- The pivot on which a crawler's roof track rocks a few degrees in its bracket.
- Datum: x = 0 on the track's side plate, x outward.
- Side plate: 12 mm aluminium with an M8 thread. A spacer, 20 mm outside, covers x = 0 to 5.8.
- Bracket: lies from x = 6 to 32 and holds a PTFE-lined bush, 16 mm bore, from x = 6 to 26.
- Nothing may stand out beyond the bracket's outer face.
- Load: up to 0.9 kN across the axis, slow rocking.
- Wet pipe, no greasing.
- 12 a year.

A lined bush that is never greased needs a smooth journal that does not rust, so the trunnion is a stainless 304 sleeve, turned from bar. It is clamped on the spacer by an M8 screw through its 8.5 mm bore.

The outside is 15.95 mm, which leaves 0.05 mm in the bush. The inner end is chamfered.

Its length is set by the screw. At 18.2 mm the trunnion ends at x = 24, and the 8 mm high, 13 mm wide head sits inside the bracket's hole and ends flush with it at x = 32. The journal still fills 18 mm of the bush: 0.9 kN / (16 x 18) = 3 MPa.

At the trunnion's foot the load bends it with 0.9 kN x 9.2 mm = 8.3 N m. The chamfer leaves a section there of 14.95 mm outside and 8.5 mm inside, so that is about 28 MPa.

The part in build123d (millimetres):

```python
"""Trunnion, along Z. Its inner end, z = 0, stands on the spacer at the brief's x = 5.8, and +Z points outward.

PLATE_X, PLATE_FACE and TRUNNION_END are measured from the track's middle.
"""

from functools import cache
from math import acos, atan2, cos, degrees, hypot, radians, sin
from build123d import *

Y = Vector(0, 1, 0)


def polar(r, angle, centre=(0, 0)):
    return centre[0] + r * cos(radians(angle)), centre[1] + r * sin(radians(angle))


LEAD_IN, PLAY = 0.5, 0.05
BIG_PIN_D = 16
PLATE_X = 26
PLATE_T = 12
PLATE_FACE = PLATE_X + PLATE_T
TRUNNION_END = 62
SPACER_L = 5.8


def at(axis, w, u, v):
    """The point w along an axis, with u and v on the other two in the order x, y, z."""
    return Vector(w, u, v) if axis.X else Vector(u, w, v) if axis.Y else Vector(u, v, w)


def outline(axis, w, circles):
    """A wire that runs anticlockwise round circles (u, v, r): r > 0 is convex, r < 0 concave, 0 a corner."""
    if len(circles) == 1:
        return Wire.make_circle(circles[0][2], Plane(at(axis, w, *circles[0][:2]), z_dir=axis))
    ways = [degrees(atan2(b[1] - a[1], b[0] - a[0]) - acos((a[2] - b[2]) / hypot(b[0] - a[0], b[1] - a[1]))) for a, b in zip(circles, [*circles[1:], circles[0]])]
    edges = []
    for k, (u, v, r) in enumerate(circles):
        come, go, after = ways[k - 1], ways[k], circles[(k + 1) % len(circles)]
        turn = (go - come) % 360 if r > 0 else -((come - go) % 360)
        if r:
            edges.append(Edge.make_three_point_arc(*(at(axis, w, *polar(r, come + turn * f, (u, v))) for f in (0, 0.5, 1))))
        edges.append(Edge.make_line(at(axis, w, *polar(r, go, (u, v))), at(axis, w, *polar(after[2], go, after))))
    return Wire(edges)


def polygon(*corners):
    """The circles of an anticlockwise polygon whose corners are (u, v) or (u, v, radius)."""
    circles = []
    for k, corner in enumerate(corners):
        before, here, after = (Vector(*corners[i % len(corners)][:2]) for i in (k - 1, k, k + 1))
        a, b, r = (before - here).normalized(), (after - here).normalized(), corner[2] if len(corner) > 2 else 0
        centre = here + (a + b).normalized() * (r / sin(acos(a.dot(b)) / 2))
        circles.append((centre.X, centre.Y, r if b.cross(a).Z > 0 else -r))
    return circles


def section(*corners):
    """Half the section of a turned piece, as (radius, z) or (radius, z, corner radius), anticlockwise."""
    return Face(outline(Y, 0, polygon(*corners)))


@cache
def make_trunnion():
    r, length = (BIG_PIN_D - PLAY) / 2, TRUNNION_END - PLATE_FACE - SPACER_L
    with BuildPart() as trunnion:
        revolve(section((4.25, 0), (r - LEAD_IN, 0), (r, LEAD_IN), (r, length), (4.25, length)), Axis.Z)
    return trunnion.part


result = make_trunnion()
```
